Users of a benchtop centrifuge need one hand tool for two jobs: to tighten the rotor's nut, and to release the locked lid in a power cut. The nut has a hexagon 16 mm across flats and 8 mm high and takes 3.5 N·m; round it, from 68 mm off its axis, stand steel sleeves whose rims are 3.6 mm above the nut's seat. For the release, the tool goes up through a slot 23 mm wide and 4.5 mm from front to back, in a panel's underside 31 mm above the bench, and pushes a lever's tail, which begins 7 mm above that underside, 17 mm sideways against less than 2 N; one tool goes with each of 3,000 machines a year, and it is handled with wet gloves and wiped with disinfectant.

Both jobs fit on one strip of 2.66 mm 304, laser cut and bent once, with a ring at one end and a finger at the other. Bare stainless steel has no coating for the nut to chip or disinfectant to attack.

The ring's hexagon is 16.3 mm across flats, which gives 0.3 mm of play on the nut. Its 27 mm outside leaves 4.1 mm of steel at the corners. With the ring flat on the nut, the 80 mm handle rises at 30°, so it passes over the sleeves; a straight one would strike their rims with the ring down on the nut's seat. Its end is 89 mm from the nut's axis, where 3.5 N·m takes 3.5 / 0.089 ≈ 39 N.

The finger is 3.5 mm wide. Its diagonal is 4.4 mm even before its edges are rounded, so it enters the 4.5 mm slot whichever way the key is turned. It stands out 15 mm and so laps the tail by about 8 mm.

The hand pushes on the strip's 2.66 mm edge with those 39 N, and the sharp edges that a laser leaves can cut a wet glove. So the key is tumbled after cutting, until all its edges are free of burrs and rounded to about 0.3 mm; the drawing calls for this in a note. The ring's hexagon keeps 2.66 − 2 × 0.3 ≈ 2.1 mm of straight wall to turn the nut.

CAD program (build123d, mm):

```python
"""Key. A cranked ring spanner for the rotor's nut; in a power cut the finger at its other end releases the lid."""

from math import cos, radians, sin, tan
from build123d import *

SPANNER_T, SPANNER_W, SPANNER_L, SPANNER_AF, SPANNER_D, SPANNER_CRANK, SPANNER_FINGER = 2.66, 10, 80, 16.3, 27, (20, 30), (3.5, 15)


def polar(r, angle):
    return r * cos(radians(angle)), r * sin(radians(angle))


def rounded(points, radii, shift=0):
    """Edges through points, with a radius at each corner, shifted to their left."""
    points = [Vector(p) for p in points]
    ways = [(b - a).normalized() for a, b in zip(points, points[1:])]
    lefts = [Vector(-way.Y, way.X) * shift for way in ways]
    edges, at = [], points[0] + lefts[0]
    for k, r in enumerate([*radii, 0]):
        reach = r and r * tan(radians(ways[k].get_angle(ways[k + 1])) / 2)
        end = points[k + 1] - ways[k] * reach + lefts[k]
        if (end - at).length > 1e-6:
            edges.append(Edge.make_line(at, end))
        at = points[k + 1] + ways[k + 1] * reach + lefts[k + 1] if r else end
        if r:
            edges.append(Edge.make_tangent_arc(end, ways[k], at))
    return edges


def between(one, other):
    """The section between two runs of edges."""
    section = Face(Wire([*one, Edge.make_line(one[-1] @ 1, other[-1] @ 1), *other[::-1], Edge.make_line(other[0] @ 0, one[0] @ 0)]))
    return section if section.normal_at().Z > 0 else -section


def wall(points, radii, thickness):
    """The section of an even wall on the left of a line with rounded corners."""
    return between(rounded(points, radii), rounded(points, radii, thickness))


reach, angle = SPANNER_CRANK
head = Plane(Rot(0, -angle, 0) * Pos(reach, 0))
with BuildPart() as key:  # tumbled after cutting, which rounds all edges to about 0.3 mm; they are drawn sharp
    with BuildSketch(Plane.XZ):
        add(wall([(-SPANNER_L, 0), (0, 0), polar(reach, angle)], [2 * SPANNER_T], SPANNER_T))
    extrude(amount=SPANNER_W / 2, both=True)
    with BuildSketch(), Locations((-SPANNER_L, 0)):
        RectangleRounded(SPANNER_FINGER[0], SPANNER_W / 2 + SPANNER_FINGER[1], 1, align=Align.MIN)
    extrude(amount=SPANNER_T)
    with BuildSketch(head):
        Circle(SPANNER_D / 2)
    extrude(amount=SPANNER_T)
    with BuildSketch(head):
        RegularPolygon(SPANNER_AF / 2, 6, major_radius=False)
    extrude(amount=SPANNER_T, mode=Mode.SUBTRACT)

result = key.part
```
